- Datum: top face of a robot's power board at z = 0; x across, y forward.
- The part covers the fuses and plugs on that board. It is also the resting place for a raised module that sinks onto it after a stop: about 10 N at rest, more on landing.
- Board: 100 × 50 mm, centred at x = 10, y = 0, 1.6 mm thick. A metal deck lies 7.1 mm below its top face.
- Board screws, which stay in: heads at (−35.5, −20.5) and (55.5, 20.5).
- Free M3 fixing points: (−35.5, 20.5) and (55.5, −20.5).
- Leads to the rear: three, from a row of four plugs between x = −30 and 30, up to 22 mm high, and an 8 mm cable at x = 39, its centre 4 mm high. The cable's XT60 plug, about 16 mm wide and 8 mm high, mates at the board's rear edge and sticks out behind it.
- Other leads: one to the front at x = −15, up to 22 mm high; three toward −x between y = −8 and 5, up to 19 mm high.
- It must come off with every lead still plugged in.
- 5 a year; dry, sunlight at times.

The landing module must load the board's supports and never the fuses. The roof is therefore closed, 3 mm thick, and stands on four posts 10.5 mm square, right over the board's four screw points. It clears the board by 24 mm, above the tallest lead.

The walls are 2 mm thick, with 0.5 mm of play round the board. They reach down to 0.5 mm above the deck, so the posts carry the load and the walls do not.

All windows are open at the bottom. The hood lifts straight off the plugged leads once two long M3 screws are out. Their heads are sunk into the roof, so nothing on top catches the module. The other two posts are hollowed 3 mm deep over the board's own screws, which keep the board fast.

At five a year it is printed in ASA, roof down, with support only in the two screw seats.

The model, in CadQuery:

```python
"""Power hood. Its closed roof stands on four posts and is the raised module's resting place: fuses and plugs lie under it.
The windows are open below, so it lifts off the plugged leads after two screws"""

import cadquery as cq

M3_CLEAR = 3.4
FLANGE_COUNTERBORE = 7.5
BRACKET_T = 2.5
BOARD_T = 1.6
POWER_L = 100
POWER_W = 50
POWER_CORNER = 2
POWER_MID = 10
POWER_HOLES = [(POWER_MID + u * (POWER_L / 2 - 4.5), v * (POWER_W / 2 - 4.5)) for u, v in ((-1, -1), (1, 1), (-1, 1), (1, -1))]
BOARD_SCREWS, HOOD_SCREWS = POWER_HOLES[:2], POWER_HOLES[2:]  # the board stays fast while the hood is off
BRANCH_PITCH = 15
BRANCH_Y = -19.5
BRANCHES = {name: (k - 1.5) * BRANCH_PITCH for k, name in enumerate(("front", "middle", "foot", "raised"))}
TETHER_X = 39
POWER_PLUGS = {"signal": (-35, -1.25), "tether": (TETHER_X, -POWER_W / 2), **{name: (x, BRANCH_Y) for name, x in BRANCHES.items()}}
STANDOFF_L = 8
HOOD_WALL, HOOD_ROOF, HOOD_PLAY, HOOD_ROOM, HOOD_POST, HOOD_EDGE = 2, 3, 0.5, 24, 10.5, 1.5
HOOD_L, HOOD_W, HOOD_CORNER = (size + k * (HOOD_WALL + HOOD_PLAY) for size, k in ((POWER_L, 2), (POWER_W, 2), (POWER_CORNER, 1)))
HOOD_SKIRT = STANDOFF_L + BOARD_T - BRACKET_T - HOOD_PLAY
SIGNAL_WINDOW, TETHER_WINDOW, BRANCH_WINDOW, FRONT_WINDOW, FRONT_WINDOW_X = (14, 21), (22, 10), (60, 23), (8, 23), -15  # wide, and high above the board

top, height = HOOD_ROOM + HOOD_ROOF, HOOD_ROOM + HOOD_SKIRT

hood = (
    cq.Workplane("XY", origin=(POWER_MID, 0, -HOOD_SKIRT))
    .box(HOOD_L, HOOD_W, height + HOOD_ROOF, centered=(True, True, False))
    .edges("|Z").fillet(HOOD_CORNER)
    .faces(">Z").edges().chamfer(HOOD_EDGE)
)
room = (
    cq.Workplane("XY", origin=(POWER_MID, 0, -HOOD_SKIRT))
    .box(HOOD_L - 2 * HOOD_WALL, HOOD_W - 2 * HOOD_WALL, height, centered=(True, True, False))
    .edges("|Z").fillet(HOOD_CORNER - HOOD_WALL)
)
hood = hood.cut(room)

rear, front, near = ("XZ", HOOD_W / 2), ("XZ", HOOD_WALL - HOOD_W / 2), ("YZ", POWER_MID - HOOD_L / 2 + HOOD_WALL)
for (plane, offset), at, (wide, high) in ((rear, 0, BRANCH_WINDOW), (rear, TETHER_X, TETHER_WINDOW), (front, FRONT_WINDOW_X, FRONT_WINDOW),
                                          (near, POWER_PLUGS["signal"][1], SIGNAL_WINDOW)):
    window = cq.Sketch().rect(wide, 2 * height).vertices().fillet(HOOD_WALL)
    hood = hood.cut(
        cq.Workplane(plane).workplane(offset=offset).center(at, high - height).placeSketch(window).extrude(-HOOD_WALL)
    )

posts = cq.Sketch().push(POWER_HOLES).rect(HOOD_POST, HOOD_POST).reset().vertices().fillet(HOOD_CORNER - HOOD_WALL)
hood = hood.union(cq.Workplane("XY").placeSketch(posts).extrude(HOOD_ROOM))

hood = (
    hood.faces(">Z").workplane(origin=(0, 0, top))
    .pushPoints(HOOD_SCREWS)
    .cboreHole(M3_CLEAR, FLANGE_COUNTERBORE, HOOD_ROOF, top)
)
# room for the heads of the board's own screws
hood = hood.cut(cq.Workplane("XY").pushPoints(BOARD_SCREWS).circle(FLANGE_COUNTERBORE / 2).extrude(HOOD_ROOF))

result = hood
```
